- **Job:** the link of a toggle latch, between its hand lever and a hook on the other panel. It is also the latch's only spring.
- **Lever end:** it hinges in two 2.3 mm holes on one axis, in flanges 1.5 mm thick with outer faces 16 mm apart. The space between the flanges is free. It is fitted after the lever is finished.
- **Hook end:** a seat 16 mm wide with a 1.1 mm inside radius. At dead centre, the bar's centre line is 24.1 mm from the hinge axis.
- **Stretch:** 0.6 mm at dead centre, 0.5 mm when shut. Shut, it must pull with at least 120 N; aim for about 270 N, which makes 325 N at dead centre.
- **Room:** 28 mm wide, and 11 mm above the hinge axis. Rivet ends, 17.3 mm over both, lie between the legs about 9.4 mm from the axis.
- **Life:** 5,000 openings, indoors with some damp.
- **Quantity:** 300,000 a year.

Straight legs would leave only bending at the corners to give: 162 N lengthens 24 mm of 2 mm wire by just 0.006 mm. So each leg is arched, and flattens as it is pulled.

The arch rises 4.1 mm on the centre line. At dead centre that alone brings 162 × 4.1 / 0.785 = about 850 MPa in bending, which calls for spring steel wire. Wire of 1.6 mm in the same shape would have 0.8⁴ = 0.41 of the stiffness and clamp with about 110 N, too little.

The frame is 23 mm wide at the hook, on centre lines, which leaves a straight bar for the 16 mm seat. It narrows to 20.8 mm at the lever and still passes about 1 mm outside the rivet ends. The wire's ends are 9 mm apart, so each stands 2 mm through its flange; one is sprung outwards to fit.

A wire bender makes it from coil. Then it is stress relieved, zinc plated and baked against hydrogen. The shape given is the stretched one: free, the ends are bent 6 degrees further and the arches 5.

The model, in FreeCAD:

```python
"""Loop. As stretched by the lever, with its ends on the x axis."""

import math

import FreeCAD as App
import Part
from FreeCAD import Vector

T = 1.5  # mild steel strip of base, lever and keeper
CORNER_R = 0.75  # corners of the blanks
PIVOT_Z = 5.5
WALL_HOLE_D = 2.7  # the rivet turns in it
CRANK, CRANK_DROP = 9.5, 1  # the loop's holes lie behind the pivot, and below it for the lock
LOOP_HOLE_D = 2.3
KEEPER_W = 9
KEEPER_Y = -21  # mounted 0.5 further from the base than where the shut, unstretched loop would just touch it
RAMP_ANGLE, RAMP_BEND_R, RAMP_L = 55, 1, 1.8
CURL_R = 1.1
WIRE_D, WIRE_BEND_R = 2, 3
LOOP_FRONT_W, LOOP_REAR_W = 23, 20.8
BOW, BOW_R = 5.5, 14  # the legs are arched, as springs: the height where their two slopes meet, and the radius there
LOOP_GAP = 9  # between the wire's ends
SHANK_D = 2.5


def way(angle):
    return Vector(math.cos(math.radians(angle)), math.sin(math.radians(angle)), 0)


RAMP_Y = KEEPER_Y + KEEPER_W / 2 + CORNER_R
RAMP_FOOT = Vector(RAMP_Y, T + RAMP_BEND_R, 0) - way(RAMP_ANGLE + 90) * RAMP_BEND_R
CURL_CENTRE = RAMP_FOOT + way(RAMP_ANGLE) * RAMP_L + way(RAMP_ANGLE + 90) * CURL_R
LEVER_Y = (SHANK_D - WALL_HOLE_D) / 2  # shut, the loop's pull has taken up the play of both hinges
PIVOT = Vector(LEVER_Y, PIVOT_Z, 0)
LOOP_AXIS = Vector(LEVER_Y + CRANK + (WIRE_D - LOOP_HOLE_D) / 2, PIVOT_Z - CRANK_DROP, 0)
DEAD_CENTRE = (CURL_CENTRE - PIVOT).Length + (LOOP_AXIS - PIVOT).Length
LOOP_L = DEAD_CENTRE - (CURL_R - WIRE_D / 2)


def mirrored(corners):
    return corners + [(-x, *rest) for x, *rest in reversed(corners)]


LOOP_CORNERS = mirrored([(LOOP_GAP / 2, 0, 0), (LOOP_REAR_W / 2, 0, 0), ((LOOP_REAR_W + LOOP_FRONT_W) / 4, -LOOP_L / 2, BOW), (LOOP_FRONT_W / 2, -LOOP_L, 0)])
LOOP_RADII = [WIRE_BEND_R, BOW_R, WIRE_BEND_R] * 2


def rounded_path(corners, radii):
    """Wire of straight lines through the corners, with an arc at each inner corner."""
    points = [Vector(*corner) for corner in corners]
    edges = []
    start = points[0]
    for before, corner, after, radius in zip(points, points[1:], points[2:], radii):
        back = (before - corner).normalize()
        ahead = (after - corner).normalize()
        half_angle = back.getAngle(ahead) / 2
        setback = radius / math.tan(half_angle)
        arc_start = corner + back * setback
        arc_middle = corner + (back + ahead).normalize() * (radius / math.sin(half_angle) - radius)
        arc_end = corner + ahead * setback
        edges.append(Part.LineSegment(start, arc_start).toShape())
        edges.append(Part.Arc(arc_start, arc_middle, arc_end).toShape())
        start = arc_end
    edges.append(Part.LineSegment(start, points[-1]).toShape())
    return Part.Wire(edges)


path = rounded_path(LOOP_CORNERS, LOOP_RADII)

profile = Part.Wire(Part.makeCircle(WIRE_D / 2, Vector(*LOOP_CORNERS[0]), Vector(1, 0, 0)))
result = path.makePipeShell([profile], True, False)
Part.show(result)
```
